Leads rise through the hollow first axis of a welding robot, and a fixed sleeve under the turret must keep them off the spinning gear and hold the grease back. Measured down from its seat on the turret, a Ø52 mm bore runs 18 mm upward, three M4 threads lie on a 64 mm circle in a recess Ø73 mm and 8 mm deep, a Ø55 mm gear bore turns round the sleeve at up to 1,460 rpm, and a 52 x 68 x 8 mm lip seal sits from 105 to 113 mm. A liner of 48 mm outside diameter is pressed in to carry the leads. The turret moves at up to 40 rpm against the seal, and 500 sleeves are made a year.

Seal and gear bore leave little choice outside: 52 mm runs in the lip and clears the gear by 1.5 mm all round. Inside, 48 mm takes the liner, so the wall is 2 mm. That is enough, as the tube carries only the leads.

I turn it from C45, because the seal needs a hard-wearing steel track; at 40 rpm the lip rubs at only 0.11 m/s. Plain turned C45 falls short of that: it has about 200 HB, and its turning marks can pump grease past the lip. So before the tube is blackened, the track from 103 mm down to the taper is induction-hardened to at least 45 HRC and plunge-ground to 52 mm, Ra 0.2 to 0.8 µm. The 2 mm wall may harden right through there, which does no harm, as it carries only the leads; I leave 0.3 mm on the diameter, so that the wheel can true what the heat has warped. The tube reaches 115 mm down, so the whole lip stands on the full diameter. The taper at the end is too slim to let it slip on safely: it narrows to Ø51 mm, where a lip for 52 mm wants about Ø48 mm, and the bore leaves no room for more. So a smooth, greased plastic nose, 20 mm long, that tapers from Ø51 to Ø46 mm sits on the tube's end while the turret is lowered. It is bored to grip the liner, which stands 4 mm out of the tube, and its length leaves a wall of about 1 mm round the liner's end. It is then drawn off from below, through the open back of the base. Upward the tube fills the 18 mm bore, which centres it.

A flange Ø72 x 4 mm takes the three screws. Flange and M4 heads together are 8 mm high and end level with the recess. The finished tube is blackened against rust.

CAD program (build123d, mm):

```python
"""Cable tube, drawn upside down: z = 0 is its seat on the turret, and z runs down toward the lip seal."""

import math
from collections import namedtuple
from build123d import *

UP = (0, 0, 1)
LEFT = (0, 1, 0)
FRONT = (1, 0, 0)
Hub = namedtuple("Hub", "u v r")
Seat = namedtuple("Seat", "name on d height rough keep fit", defaults=(0, 0, False))
Flat = namedtuple("Flat", "name on long wide height corner", defaults=(8,))
Holes = namedtuple("Holes", "name on spots d depth kind sink way", defaults=("clear", None, 0))
PITCH = {2.5: 0.45, 3: 0.5, 4: 0.7, 5: 0.8, 6: 1, 8: 1.25, 10: 1.5, 12: 1.75}
CLEARANCE = {2.5: 2.9, 3: 3.4, 4: 4.5, 5: 5.5, 6: 6.6, 8: 9, 12: 14}
LEAD_IN = 0.6
STOCK = 2.5  # left on castings where they are machined


def face(way, x=0, y=0, z=0):
    """The plane through a point that looks along way."""
    return Plane(origin=(x, y, z), x_dir=LEFT if way[0] else FRONT, z_dir=way)


def polar(r, angle, u=0, v=0):
    return u + r * math.cos(math.radians(angle)), v + r * math.sin(math.radians(angle))


def ring(r, count, start=0):
    return tuple(polar(r, start + 360 * k / count) for k in range(count))


def block(u0, u1, v0, v1, r):
    return [(u1, v1, r), (u0, v1, r), (u0, v0, r), (u1, v0, r)]


def outline(shape, inset=0, least=1):
    """A closed wire, anticlockwise through corners (u, v, radius) and round hubs, moved inward by inset."""
    if len(shape) == 1:
        return Wire.make_circle(shape[0].r - inset, face(UP, shape[0].u, shape[0].v))
    nodes = [(Vector(n[0], n[1]), n.r if isinstance(n, Hub) else 0) for n in shape]
    sides = []
    for (a, ra), (b, rb) in zip(nodes, nodes[1:] + nodes[:1]):
        normal = math.atan2((b - a).Y, (b - a).X) - math.acos((ra - rb) / (b - a).length)
        sides.append((normal, a.X * math.cos(normal) + a.Y * math.sin(normal) + ra - inset))
    bends = []
    for node, (a, da), (b, db) in zip(shape, sides[-1:] + sides[:-1], sides):
        turn = (b - a) % math.tau
        if isinstance(node, Hub):
            u, v, r, turn = node.u, node.v, node.r - inset, turn - math.tau * (node.r < 0)
        else:
            turn -= math.tau * (turn > math.pi)
            r = math.copysign(node[2] and max(node[2] - math.copysign(1, turn) * inset, least if turn > 0 else 1), turn)
            u = ((da - r) * math.sin(b) - (db - r) * math.sin(a)) / math.sin(turn)
            v = ((db - r) * math.cos(a) - (da - r) * math.cos(b)) / math.sin(turn)
        bends.append([Vector(u + r * math.cos(t), v + r * math.sin(t)) for t in (a, a + turn / 2, a + turn)])
    edges = []
    for bend, following in zip(bends, bends[1:] + bends[:1]):
        if (bend[0] - bend[2]).length > 1e-6:
            edges.append(Edge.make_three_point_arc(*bend))
        edges.append(Edge.make_line(bend[2], following[0]))
    return Wire(edges)


def prism(shape, on, height, inset=0):
    return Solid.extrude(on * Face(outline(shape, inset)), on.z_dir * height)


def turned(profile, on=Plane.XY):
    """A solid of revolution about the plane's normal, from corners (r, z) or (r, z, radius)."""
    section = Face(outline([(*p, 0)[:3] for p in profile]) if any(len(p) > 2 for p in profile) else Wire.make_polygon(profile))
    return Solid.revolve(Plane.XZ * section, 360, Axis.Z).moved(on.location)


def pilot_drill(holes):
    """Diameter and depth of the drill that goes before a reamer or a tap."""
    if holes.kind == "reamed":
        return holes.d - 0.2, holes.depth + 1
    return holes.d - PITCH[holes.d], max(holes.depth + 3 * PITCH[holes.d], holes.way)


def machine(features):
    """Cuts seats, flats and holes out of the part that is being built."""
    for f in features:
        if isinstance(f, Seat):
            r, k, c = f.d / 2, f.keep / 2, LEAD_IN
            mouth = [(r, f.height - c), (r + c, f.height), (r + c, f.height + STOCK)] if f.fit else [(r, f.height)]
            add(turned([(k, 0), (r, 0), *mouth, (k, mouth[-1][1])], f.on), mode=Mode.SUBTRACT)
        elif isinstance(f, Flat):
            add(prism(block(-f.long / 2, f.long / 2, -f.wide / 2, f.wide / 2, f.corner), f.on, f.height), mode=Mode.SUBTRACT)
        else:
            steps = [*([f.sink] if f.sink else []), (f.d, f.depth), *([pilot_drill(f)] if f.kind in ("tapped", "reamed") else [])]
            wall = [p for (d, depth), top in zip(steps, [0] + [s[1] for s in steps]) for p in ((d / 2, -top), (d / 2, -depth))]
            with Locations(f.on), Locations(*f.spots):
                add(turned([(0, 0), *wall, (0, wall[-1][1])]), mode=Mode.SUBTRACT)


CABLE_ROOM = 66
TUBE_D = 52
TUBE_BORE = 48
TURRET_TOP = 199
TUBE_SEAT, TUBE_FLANGE, TUBE_SPOTS = 181, 72, ring(32, 3, 60)
Round = namedtuple("Round", "outside bore holes threads", defaults=((), ()))


def flanged_tube(d, bore, low, high, flange, thick, holes=()):
    """A tube from low to high, with a flange that seats on z = 0."""
    r = d / 2
    outside = [(r - 0.5, low), (r, low + 1.5), (r, 0), (flange / 2, 0), (flange / 2, thick), *([(r, thick), (r, high - 1.5), (r - 0.5, high)] if high > thick else [])]
    return Round(outside, [(bore / 2 + 0.6, low), (bore / 2, low + 0.6), (bore / 2, high - 0.6), (bore / 2 + 0.6, high)], holes)


TUBE_THICK = 4
TUBE_SCREW_HOLES = Holes("turret screws", face(UP, z=TUBE_THICK), TUBE_SPOTS, CLEARANCE[4], TUBE_THICK)
# The seal's track, from z = 103 to the taper, is induction-hardened to at least 45 HRC and plunge-ground to Ra 0.2 to 0.8; a plastic nose leads the end through the lip at fitting
CABLE_TUBE = flanged_tube(TUBE_D, TUBE_BORE, TUBE_SEAT - TURRET_TOP, TUBE_SEAT - CABLE_ROOM, TUBE_FLANGE, TUBE_THICK, [TUBE_SCREW_HOLES])
sizes = CABLE_TUBE

with BuildPart() as part:
    with BuildSketch(Plane.XZ):
        Polygon(*sizes.outside, *reversed(sizes.bore), align=None)
    revolve(axis=Axis.Z)
    machine(sizes.holes)

result = part.part
```
